- Front half of a talking robot figure, 50,000 a year; holds face, boards and cell.
- Datum: table between the feet; x right, z up, face toward −y. Joins the rear half on y=0, whose step lies 0.95 mm inside the skin, 1.7 deep.
- Skin: head 120 wide, 96 deep over both halves, crown z 172; torso 79 wide; rigid arms and feet.
- Screws (x/z/seat y): rear half ±37/150.6/−8, ±45/96/−12, ±44.8/58.7/−3, 0/24.6/−8; main board ±25/33/−12.9, ±25/63/−12.9; chest board ±22.5/48.2/−17.3; camera ±9.5/100.6/−33.05; eye frame ±34.5/126/−26.2; cell tray ±32.5/48/1.
- Visor trim 91×51, 2.1 deep, z 108–160; lit eyes 60×24, z 130; chest ring Ø33, z 48.2, floor y −23.7; window Ø6.3, z 100.6, seat y −41.6.
- Crown pad Ø28.4, on a 23×38 board, top z 162.4; antenna grooves Ø9.6, x ±20.7, leaning 19°.
- Sole screws: x ±26.6, y −25, z 5.
- Heat-staked pegs Ø1.6: visor trim 4, visor lens 3, chest ring 3. Through the chest floor: microphone boot Ø7 in the middle, button pushers Ø2.6 at x ±9. Leads held in the neck at x ±16.5, z 76.
- 850 mm falls; 90 N sideways on a hand; 90 N up on each antenna; 70 N on the visor; 70 N down on the crown pad.

One moulding has to carry most of the boards and also be the toy's face, so I injection mould it in white ABS with a 2.1 mm wall. Half of each arm and foot is part of it; 90 N on a hand then meets no joint.

A lip 0.95 mm thick and 1.5 mm high enters the rear half's step with 0.1 mm of play. It stops short of the crown and antennae, which need the seam for their half seats.

Each screw gets a 4.6 mm post with a drafted 1.85 mm pilot. The closing posts and the tray posts are ribbed to the wall, since falls load them most. Ribs are 1.0 mm at the tip.

The visor pocket has a 1.9 mm floor that backs the lens round the eye window. Slotted ribs take the crown board's end, and the antenna holes have a fully rounded edge so that they do not cut the groove.

Everything draws along y except the foot cavities and their screw posts, which need a sliding core from below.

The model, in CadQuery:

```python
"""Front shell."""

import math
import cadquery as cq

WALL = 2.1
DRAFT, RIB_DRAFT = 1, 0.6  # degrees
RIB = 1.0  # at its tip
BOARD_T = 1.6
GASKET_T, GASKET_SQUEEZE = 1.5, 0.3  # foam rings
HEAD_X, HEAD_TOP, HEAD_Z = 60, 56, 116
HEAD_Y = 48  # half depth; the torso is as much slimmer than it is wide
BELLY = [(2, 16.3), (30, 16.8), (39.3, 27), (39.3, 55)]
CHEST = [BELLY[-1], (39.3, 66), (37, 69.3), (30.6, 72.7)]
NECK = [CHEST[-1], (27.2, 74.5), (27.2, 77.8), (31, 78.9)]
CHEEK = [NECK[-1], (50, 84.4), (HEAD_X, 96), (HEAD_X, HEAD_Z)]
TORSO_FULL, FULL_BELOW, ROUND_ABOVE = 2.6, 65, 95  # the torso's section is fuller than the head's ellipse
SHOULDER_X, SHOULDER_Z, SHOULDER_R, SHOULDER_BLEND = 44.8, 58.7, 13, 1.5
ARM_X, ARM_TOP, ARM_R, HAND_Z, HAND_R, ARM_BLEND = 48.6, 56, 7.5, 37.2, 8.5, 0.6
FOOT_X, FOOT_Z, FOOT_R, FOOT_H, FOOT_BLEND = 26.6, 3.4, 22.3, 24.6, 2
FOOT_L = 32  # half length
REBATE, LIP_PLAY, LIP_T, LIP_H = 0.95, 0.1, 0.95, 1.5
LIP_GAP_X = 29  # the lip leaves out the crown and the antennae
SCREW_D = 2.3
PILOT = 1.85
POST_D = 4.6
COLLAR_H = 1.5
CLOSING = [*[(s * x, z, y, 90 - s * lean) for s in (-1, 1) for x, z, y, lean in ((37, 150.6, -8, 42), (45, 96, -12, 120), (SHOULDER_X, SHOULDER_Z, -3, 60))], (0, 24.6, -8, 270)]
SOLE_SCREW_Y, SOLE_SEAT_Z = FOOT_L - 7, 5
BEAN = [(0, 159.7), (16.6, 157), (33.4, 148), (42.2, 137), (45.3, 125.5), (41.2, 115.2), (29, 108.4), (14.5, 110.2), (0, 111.8)]
BEAN_Y = -38  # the depth at which the drafted walls have this outline
TRIM_PLAY = 0.1
POCKET_DEEP = 2.1
POCKET_FLOOR = 1.9
PEG_HOLE = 1.85
PEG_PAD = 4.2
RIM_PEGS = [(s * x, z, y) for s in (-1, 1) for x, z, y in ((26, 150.8, -20.5), (29.5, 109.9, -35))]  # x, z, y under the head
LENS_PEGS = [(0, 150, -30.8), (-24, 115, -38.2), (24, 115, -38.2)]
EYE_Z = 130
EYE_WINDOW = (60, 24)  # through the floor of the visor's pocket
FRAME_Y, FRAME_SCREWS = -26.2, [(s * 34.5, -4) for s in (-1, 1)]
WINDOW_Z = 100.6
WINDOW_D = 6.3
WINDOW_BLEND = 0.5
WINDOW_Y, WINDOW_FLANGE, WINDOW_T = -41.6, 9, 1  # seat and flange
CAMERA_PITCH = 19
CAMERA_H = 6.5
CAMERA_Y = WINDOW_Y + WINDOW_T + GASKET_T * (1 - GASKET_SQUEEZE) + CAMERA_H
KEY_TACT = (6, 6, 3.45, 5, 3.5, 9, 4.5)  # C&K PTS645
KEY_SLACK = 0.3
CHEST_Z = 48.2
RING_D = 33
RING_W = 2.6
CHEST_Y, CHEST_FLOOR, CHEST_GAP = -23.7, 1.8, 4.6  # the floor of its pocket, and the room behind it up to the board
RING_PEGS = [((RING_D - RING_W) / 2 * math.cos(math.radians(a)), (RING_D - RING_W) / 2 * math.sin(math.radians(a))) for a in (40, 140, 270)]
PUSHER_X, PUSHER_D, PUSHER_PLAY = 9, 2.6, 0.5
CHEST_BOARD_Y = CHEST_Y + CHEST_FLOOR + CHEST_GAP
CHEST_SCREWS = [(-22.5, 0), (22.5, 0)]
BOOT_D = 7
BOOT_PLAY = 0.1
CROWN_D = 28.4
CROWN_Z = 168.6
KEY_FLANGE_T = 0.9
KEY_PIP_DOWN = KEY_SLACK + KEY_FLANGE_T
CROWN_BOARD, CROWN_BOARD_Z = (23, 38), CROWN_Z - KEY_PIP_DOWN - KEY_TACT[3]
JAW_X, JAW_GRIP, JAW_DROP, JAW_PLAY, JAW_LEAD = 7, 3.5, 5, 0.3, 0.6  # slotted ribs that hold its board
ANTENNA_X, ANTENNA_LEAN, ANTENNA_TURN = 20.7, 19, 30
ANTENNA_Z = HEAD_Z + HEAD_TOP * math.sqrt(1 - (ANTENNA_X / HEAD_X) ** 2)
STALK_D = 11.4
ROOT_NECK_D, ROOT_NECK_H, ROOT_GRIP = 9.6, 2.7, 0.1  # a shallow round-bottomed groove, which the shells' rounded edge squeezes
ROOT_W = 12.4
ROOT_DEEP = 7.7
ROOT_R = 1.5
ROOT_RIBS, ROOT_PLAY, ROOT_HOOK = (-2, 3), 0.1, 1.6  # ribs that bear on the foot's flank and reach under it
MAIN_Y = -12.9
MAIN_Z = 48
MAIN_SCREWS = [(x, y) for x in (-25, 25) for y in (-15, 15)]
CELL_Z = 48
CLAMP_Y = 1
CLAMP_GUSSET = 12
CLAMP_SCREWS = [(-32.5, 0), (32.5, 0)]
COMB_Z = 76
COMB_X = 16.5
COMB_NOTCH = 11.4
COMB_DEEP = 3.6
CAMERA_SCREWS = [(-CAMERA_PITCH / 2, 0), (CAMERA_PITCH / 2, 0)]
REACH = 40  # features inside a shell are drawn this long, and then trimmed in its wall


def facing(feature, points):
    """The feature at each of these points (x, y, z), with its own z to the front and its own y up."""
    places = [cq.Location(cq.Plane(p, (1, 0, 0), (0, -1, 0))) for p in points]
    return cq.Workplane().newObject([feature.moved(place) for place in places])


def root(hand):
    """An antenna's seat on the left (-1) or right (+1) of the crown, with z out of the head."""
    return cq.Location((hand * ANTENNA_X, 0, ANTENNA_Z), (0, 1, 0), hand * ANTENNA_LEAN)


def slope(degrees):
    return math.tan(math.radians(degrees))


def pin(d, length, draft=RIB_DRAFT):
    """A drafted round feature: d across at its start, and growing by the draft."""
    return cq.Solid.makeCone(d / 2, d / 2 + length * slope(draft), length)


def loop(points):
    edge = cq.Edge.makeSpline([cq.Vector(*p) for p in points], periodic=True, parameters=list(range(len(points) + 1)))
    return cq.Wire.assembleEdges([edge])


def sphere(r):
    return cq.Solid.makeSphere(r, cq.Vector(0, 0, 0), cq.Vector(0, 0, 1), -90, 90, 360)


def egg(x, y, z, at):
    """An ellipsoid with these half axes; its seam lies at the rear."""
    ball = sphere(1).rotate(cq.Vector(0, 0, 0), cq.Vector(0, 0, 1), 90)
    return ball.transformGeometry(cq.Matrix([[x, 0, 0, at[0]], [0, y, 0, at[1]], [0, 0, z, at[2]], [0, 0, 0, 1]]))


def stations():
    """Points and tangents along the outline of torso and head."""
    curves = [(cq.Edge.makeBezier([cq.Vector(*p) for p in points]), n) for points, n in ((BELLY, 12), (CHEST, 7), (NECK, 4), (CHEEK, 12))]
    crown = cq.Edge.makeEllipse(HEAD_X, HEAD_TOP, pnt=cq.Vector(0, HEAD_Z, 0), angle1=0, angle2=85)
    return [(c.positionAt(k / n), c.tangentAt(k / n)) for c, n in curves for k in range(n)] + [(crown.positionAt(k / 12), crown.tangentAt(k / 12)) for k in range(13)]


def trunk(inset=0):
    """Torso, neck and head as one loft through level sections."""
    sections = []
    for at, way in stations():
        wide, deep, z = at.x - inset * way.y, at.x * HEAD_Y / HEAD_X - inset * way.y, at.y + inset * way.x
        k = min(max((ROUND_ABOVE - at.y) / (ROUND_ABOVE - FULL_BELOW), 0), 1)
        full = 2 + (TORSO_FULL - 2) * k * k * (3 - 2 * k)
        turns = [(math.sin(math.radians(a)), math.cos(math.radians(a))) for a in range(0, 360, 15)]
        reach = [(abs(u) ** full + abs(v) ** full) ** (-1 / full) for u, v in turns]
        sections.append(loop([(wide * r * u, deep * r * v, z) for r, (u, v) in zip(reach, turns)]))
    return cq.Solid.makeLoft(sections)


def head(inset):
    """The ellipsoid that the face lies on."""
    return egg(HEAD_X - inset, HEAD_Y - inset, HEAD_TOP - inset, (0, 0, HEAD_Z))


def foot(hand, inset):
    return egg(FOOT_R - inset, FOOT_L - inset, FOOT_H - inset, (hand * FOOT_X, 0, FOOT_Z))


def forearm(hand, inset):
    r = HAND_R - inset
    return (
        cq.Workplane("YZ", origin=(hand * ARM_X, 0, 0))
        .moveTo(0, ARM_TOP)
        .lineTo(0, HAND_Z - r)
        .threePointArc((r * math.sqrt(0.5), HAND_Z - r * math.sqrt(0.5)), (r, HAND_Z))
        .lineTo(ARM_R - inset, ARM_TOP)
        .close()
        .revolve(360, (0, 0, 0), (0, 1, 0))
        .val()
    )


def figure(inset=0):
    """The whole figure without soles and antennae. The skin has blends at shoulders and feet; inner bodies run out below the feet."""
    body = cq.Workplane(obj=trunk(inset))
    for hand in (-1, 1):
        ball = sphere(SHOULDER_R - inset).moved(cq.Location(cq.Plane((hand * SHOULDER_X, 0, SHOULDER_Z), (0, 1, 0), (hand, 0, 0))))
        for limb, blend in ((foot(hand, inset), FOOT_BLEND), (ball, SHOULDER_BLEND), (forearm(hand, inset), ARM_BLEND)):
            joined = body.union(limb)
            if not inset:
                # blend only the edges along which the limb meets the body
                old = cq.Compound.makeCompound(body.edges().vals() + limb.Edges())
                creases = [e for e in joined.edges().vals() if cq.Vertex.makeVertex(*e.positionAt(0.5).toTuple()).distance(old) > 0.01]
                joined = joined.newObject(creases).fillet(blend)
            body = joined
    below = cq.Workplane(origin=(0, 0, FOOT_Z - inset)).rect(4 * HEAD_X, 4 * HEAD_Y).extrude(-2 * FOOT_H)
    return body.cut(below)


def seam(inset):
    """The figure's section at the parting, set in from the skin, and as thick as the lip is high."""
    side = [(at.x - inset * way.y, at.y + inset * way.x) for at, way in stations()]
    torso = cq.Workplane("XZ").spline(side).lineTo(0, side[-1][1]).lineTo(0, side[0][1]).close().extrude(-LIP_H)
    shoulder = cq.Workplane("XZ").center(SHOULDER_X, SHOULDER_Z).circle(SHOULDER_R - inset).extrude(-LIP_H)
    sole = cq.Workplane("XZ").center(FOOT_X, FOOT_Z).ellipse(FOOT_R - inset, FOOT_H - inset).extrude(-LIP_H)
    arm = (
        cq.Workplane("XZ", origin=(ARM_X, 0, 0))
        .moveTo(HAND_R - inset, HAND_Z)
        .lineTo(ARM_R - inset, ARM_TOP)
        .lineTo(inset - ARM_R, ARM_TOP)
        .lineTo(inset - HAND_R, HAND_Z)
        .threePointArc((0, HAND_Z - HAND_R + inset), (HAND_R - inset, HAND_Z))
        .close()
        .extrude(-LIP_H)
    )
    below = cq.Workplane("XZ").center(0, FOOT_Z - FOOT_H).rect(2 * HEAD_X, 2 * FOOT_H).extrude(-LIP_H)
    return torso.union(shoulder).union(sole).union(arm).mirror("YZ", union=True).cut(below)


def bean(grow):
    """Points (x, z) of the visor's outline, grown outward."""
    line = cq.Edge.makeSpline([cq.Vector(x, z) for x, z in BEAN + [(-x, z) for x, z in BEAN[-2:0:-1]]], periodic=True)
    spots = [(line.positionAt(k / 48), line.tangentAt(k / 48)) for k in range(48)]
    return [(at.x - grow * way.y, at.y + grow * way.x) for at, way in spots]


def bean_plug(grow):
    """A drafted prism of that outline through the face; it widens toward the front."""
    return cq.Solid.makeLoft([loop([(x, y, z) for x, z in bean(grow + (BEAN_Y - y) * slope(DRAFT))]) for y in (-HEAD_Y - 2, -15)])


def on(y, z, points):
    """Places at these points of an upright board or plate, whose middle is at this depth and height."""
    return [(x, y, z + up) for x, up in points]


def post():
    """A screw post along z, cored down to the wall for a thread-forming screw, with its lead-in."""
    return pin(POST_D, REACH).cut(pin(PILOT, REACH, -RIB_DRAFT), cq.Solid.makeCone(SCREW_D / 2, PILOT / 2 - 0.1, 0.5))


def rib(x, y, z, way, start, end):
    """A rib from depth y to the shell's wall; seen from the front it runs from start to end along the angle way, from (x, z)."""
    growth = 2 * REACH * slope(RIB_DRAFT)
    return (
        cq.Workplane("XZ", origin=(x, y, z))
        .transformed(rotate=(0, 0, way))
        .center((start + end) / 2, 0)
        .rect(end - start, RIB)
        .workplane(offset=REACH)
        .rect(end - start + growth, RIB + growth)
        .loft()
    )


def jaw(x):
    """A slotted rib under the crown that takes the end of the key board."""
    end, seat = CROWN_BOARD[1] / 2, CROWN_BOARD_Z - BOARD_T
    mouth, roof = end - JAW_GRIP, CROWN_BOARD_Z + JAW_PLAY
    slot = [(mouth - JAW_LEAD, seat - 2 * JAW_LEAD), (mouth + JAW_LEAD, seat), (end + JAW_PLAY, seat), (end + JAW_PLAY, roof), (mouth + JAW_LEAD, roof), (mouth - JAW_LEAD, roof + 2 * JAW_LEAD)]
    gap = cq.Workplane("YZ", origin=(x, 0, 0)).polyline([(-y, z) for y, z in slot]).close().extrude(2 * RIB, both=True)
    return rib(x, -mouth, seat - JAW_DROP, 90, 0, CROWN_Z - seat + JAW_DROP + 2).cut(gap)


def root_foot(grow=0):
    """The outline of an antenna's foot: a diamond, two of whose sides lie along the shells' pull on either hand."""
    half, turn = ROOT_W / 2 + grow, math.radians(ANTENNA_TURN)
    a, b = half / math.cos(turn), half / math.sin(turn)
    return cq.Sketch().polygon([(a, 0), (0, b), (-a, 0), (0, -b), (a, 0)]).vertices().fillet(ROOT_R + grow)


def root_ribs(hand):
    """Ribs that take one tip of an antenna's foot in a V, so that it neither turns nor is pushed in."""
    flank = ROOT_W / 2 + 2 * ROOT_PLAY + RIB / 2
    tip = (
        cq.Workplane()
        .placeSketch(root_foot(ROOT_PLAY))
        .extrude(-ROOT_DEEP - ROOT_PLAY)
        .rotate((0, 0, 0), (0, 0, 1), 90 - hand * (90 + ANTENNA_TURN))
    )
    first, second = [rib(-hand * x, -ROOT_W / 6, 0, 270, WALL / 2, ROOT_DEEP + ROOT_PLAY + ROOT_HOOK) for x in ROOT_RIBS]
    part = first.union(second).cut(tip).union(rib(-hand * flank, -(ROOT_W / 2 + 1), 0, 270, WALL / 2, ROOT_DEEP - 1))
    return cq.Workplane(obj=part.val().moved(root(hand)))


def lead_comb(x):
    """A rib across the front of the neck, with a notch for the leads."""
    top, half = CLAMP_Y - 0.1, COMB_NOTCH / 2
    notch = cq.Workplane("XZ", origin=(x, top, COMB_Z)).rect(COMB_NOTCH + 0.2, 4 * RIB).extrude(COMB_DEEP, taper=DRAFT)
    return rib(x, top, COMB_Z, 0, -half - 1.6, half + 1.6).cut(notch)


def half_shell():
    """The hollow half figure, half seats for crown and antennae, and a post in each foot."""
    rear = cq.Workplane("XZ").rect(4 * HEAD_X, 4 * HEAD_Z).extrude(-2 * HEAD_Y)
    crown = cq.Workplane(cq.Plane((0, 0, CROWN_BOARD_Z), (0, 1, 0), (0, 0, 1))).circle(CROWN_D / 2 + 2 * TRIM_PLAY).extrude(REACH)
    shell = figure().cut(figure(WALL)).cut(rear).cut(crown)
    r = STALK_D / 2 - ROOT_GRIP
    neck = (  # a hole with a fully rounded edge
        cq.Workplane("XZ")
        .moveTo(0, 0)
        .lineTo(0, -ROOT_NECK_H)
        .lineTo(r, -ROOT_NECK_H)
        .threePointArc((ROOT_NECK_D / 2 - ROOT_GRIP, -ROOT_NECK_H / 2), (r, 0))
        .close()
        .revolve(360, (0, 0, 0), (0, 1, 0))
        .rotate((0, 0, 0), (0, 0, 1), 90)
        .val()
    )
    for hand in (-1, 1):
        sole_post = post().moved(cq.Location((hand * FOOT_X, -SOLE_SCREW_Y, SOLE_SEAT_Z)))
        shell = shell.cut(neck.moved(root(hand))).union(sole_post.intersect(foot(hand, WALL / 2)))
    return shell


def make_inner():
    """All that stands inside the shell."""
    screws = [(x, y, z) for x, z, y, _ in CLOSING]
    screws += on(MAIN_Y, MAIN_Z, MAIN_SCREWS) + on(CHEST_BOARD_Y, CHEST_Z, CHEST_SCREWS) + on(CAMERA_Y, WINDOW_Z, CAMERA_SCREWS)
    screws += on(FRAME_Y, EYE_Z, FRAME_SCREWS) + on(CLAMP_Y, CELL_Z, CLAMP_SCREWS)
    parts = [rib(x, y - 1, z, way, POST_D / 2 - 0.6, 14) for x, z, y, way in CLOSING]
    for x, _ in CLAMP_SCREWS:
        parts += [rib(x, CLAMP_Y - COLLAR_H - 0.5, CELL_Z, way, POST_D / 2 - 0.6, end) for way, end in ((0 if x > 0 else 180, 6), (90, CLAMP_GUSSET))]
    parts += [lead_comb(x) for x in (-COMB_X, COMB_X)]
    parts += [jaw(x) for x in (-JAW_X, JAW_X)]
    parts += [root_ribs(hand) for hand in (-1, 1)]
    parts += [
        facing(pin(RING_D + 2 * CHEST_FLOOR, REACH, DRAFT), [(0, CHEST_Y + CHEST_FLOOR, CHEST_Z)]),
        facing(pin(WINDOW_FLANGE + 0.4, REACH, DRAFT), [(0, WINDOW_Y, WINDOW_Z)]),
        facing(pin(PEG_PAD, REACH, DRAFT), [(x, y, z) for x, z, y in RIM_PEGS + LENS_PEGS]),
        cq.Workplane(obj=bean_plug(POCKET_FLOOR).cut(head(POCKET_DEEP + POCKET_FLOOR))),
    ]
    inner = cq.Workplane().union(facing(post(), screws))
    for part in parts:
        inner = inner.union(part)
    return inner.intersect(figure(WALL / 2))


def make_front_shell():
    shell = half_shell().union(make_inner())
    # lip
    lip_gap = cq.Workplane("XZ").center(0, ANTENNA_Z).rect(2 * LIP_GAP_X, LIP_GAP_X).extrude(-LIP_H)
    shell = shell.union(seam(REBATE + LIP_PLAY).cut(seam(REBATE + LIP_PLAY + LIP_T)).cut(lip_gap))
    # visor pocket
    shell = shell.cut(cq.Workplane(obj=bean_plug(TRIM_PLAY).cut(head(POCKET_DEEP))))
    shell = shell.cut(cq.Workplane("XZ", origin=(0, FRAME_Y - COLLAR_H, EYE_Z)).slot2D(*EYE_WINDOW).extrude(REACH, taper=-DRAFT))
    shell = shell.cut(facing(pin(PEG_HOLE, REACH / 2), [(x, y + 0.1, z) for x, z, y in RIM_PEGS + LENS_PEGS]))
    # face window
    shell = shell.cut(facing(pin(WINDOW_D + 2 * TRIM_PLAY, REACH), [(0, WINDOW_Y + 1, WINDOW_Z)]))
    rim = cq.selectors.BoxSelector((-WINDOW_D, -HEAD_Y - 2, WINDOW_Z - WINDOW_D), (WINDOW_D, WINDOW_Y - WALL, WINDOW_Z + WINDOW_D), boundingbox=True)
    shell = shell.edges(rim).fillet(WINDOW_BLEND)
    # chest pocket
    holes = (
        cq.Workplane("XZ", origin=(0, CHEST_Y, CHEST_Z))
        .circle(BOOT_D / 2 + BOOT_PLAY)
        .pushPoints([(-PUSHER_X, 0), (PUSHER_X, 0)])
        .circle(PUSHER_D / 2 + PUSHER_PLAY)
        .pushPoints(RING_PEGS)
        .circle(PEG_HOLE / 2)
        .extrude(2 * CHEST_FLOOR, both=True)
    )
    return shell.cut(facing(pin(RING_D, REACH, DRAFT), [(0, CHEST_Y, CHEST_Z)])).cut(holes)


result = make_front_shell()
```
